Design the pinion that takes the drive off a small servo motor at up to 28,600 rpm and 19.4 mN m. The motor's knurled shaft is 1.5 mm in diameter and ends 4.5 mm above the motor's face; the driven wheel has 50 teeth of module 0.3, 20 degrees, with a profile shift of -0.35, and runs 9 mm from the shaft's axis, its 1 mm face lying 2.9 to 3.9 mm above the motor's face and floating by a few tenths. The pinion turns in a bore of 4.3 mm, in a greased and closed gearbox, and 30,000 are needed a year.

A 9 mm centre distance at module 0.3 makes 60 teeth in all, so the pinion has 10. The tooth load is 19.4 / 1.5 = 13 N, which brass carries. C360 also turns and hobs quickly, and yields onto the shaft's knurl instead of splitting.

Ten teeth would be undercut at the root. A shift of +0.35 removes most of that and matches the wheel's -0.35. It also raises the root diameter from 2.25 to 2.46 mm. Over the 1.45 mm bore, which is 0.05 mm tight on the shaft, that leaves a wall of 0.5 mm.

The tips are shortened slightly to keep a land on them, which makes the pinion 3.72 mm across, about 0.3 mm clear of the bore around it. It is 2.4 mm long and ends flush with the shaft, so it overlaps the wheel by 0.8 mm below and 0.6 mm above. The wheel can float without losing any face.

CAD program (CadQuery, mm):

```python
"""Motor pinion. z = 0 is its lower end, 2.1 mm above the motor's face."""

import math
import cadquery as cq

MODULES = (0.3, 0.3, 0.3, 0.4)
PINION_TEETH = (10, 13, 11, 13)
PRESSURE_ANGLE = 20
SHIFTS = (0.35, 0.5, 0.5, 0.5)  # plus on the pinion, minus on the wheel
TOPPING = 0.15  # modules off the pinions' tips, which leaves them a land of 0.4 to 0.5 of the module
PINION_BACKLASH = (0.03, 0.03, 0.03, 0.025)  # off each tooth


class Teeth:
    def __init__(self, module, count, shift, backlash, topping):
        self.module = module
        self.count = count
        self.shift = shift
        self.backlash = backlash
        self.topping = topping


PINIONS = [Teeth(*mesh, TOPPING) for mesh in zip(MODULES, PINION_TEETH, SHIFTS, PINION_BACKLASH)]
MOTOR_PINION_L, MOTOR_PINION_BORE = 2.4, 1.45


def polar(radius, angle):
    return radius * math.cos(angle), radius * math.sin(angle)


def tip_d(teeth):
    return teeth.module * (teeth.count + 2 + 2 * teeth.shift - 2 * teeth.topping)


def root_d(teeth):
    return teeth.module * (teeth.count - 2.5 + 2 * teeth.shift)


def base_r(teeth):
    return teeth.module * teeth.count / 2 * math.cos(math.radians(PRESSURE_ANGLE))


def half_tooth(teeth, radius):
    """Half the angle that an involute tooth covers at this radius."""
    alpha, there = math.radians(PRESSURE_ANGLE), math.acos(min(base_r(teeth) / radius, 1))
    return (math.pi / 2 + 2 * teeth.shift * math.tan(alpha) - teeth.backlash / teeth.module) / teeth.count + math.tan(alpha) - alpha - math.tan(there) + there


def gear_outline(plane, teeth):
    """Involute spur teeth, the first on +x."""
    tip, root = tip_d(teeth) / 2, root_d(teeth) / 2
    foot = max(root, base_r(teeth))
    flank = [(r, half_tooth(teeth, r)) for r in (foot, (foot + tip) / 2, tip)]
    pitch = 2 * math.pi / teeth.count
    outline = cq.Workplane(plane).moveTo(*polar(foot, -flank[0][1]))
    for k in range(teeth.count):
        rising = [polar(r, k * pitch - half) for r, half in flank]
        falling = [polar(r, k * pitch + half) for r, half in reversed(flank)]
        gap = [polar(root, k * pitch + a) for a in (flank[0][1], pitch / 2, pitch - flank[0][1])]
        outline = (
            outline.threePointArc(rising[1], rising[2])
            .threePointArc(polar(tip, k * pitch), falling[0])
            .threePointArc(falling[1], falling[2])
        )
        if foot > root:
            outline = outline.lineTo(*gap[0])
        outline = outline.threePointArc(gap[1], gap[2])
        if foot > root:
            outline = outline.lineTo(*polar(foot, (k + 1) * pitch - flank[0][1]))
    return outline.close()


pinion = (
    gear_outline("XY", PINIONS[0])
    .extrude(MOTOR_PINION_L)
    .faces(">Z")
    .workplane(origin=(0, 0, 0))
    .hole(MOTOR_PINION_BORE)
)

result = pinion
```
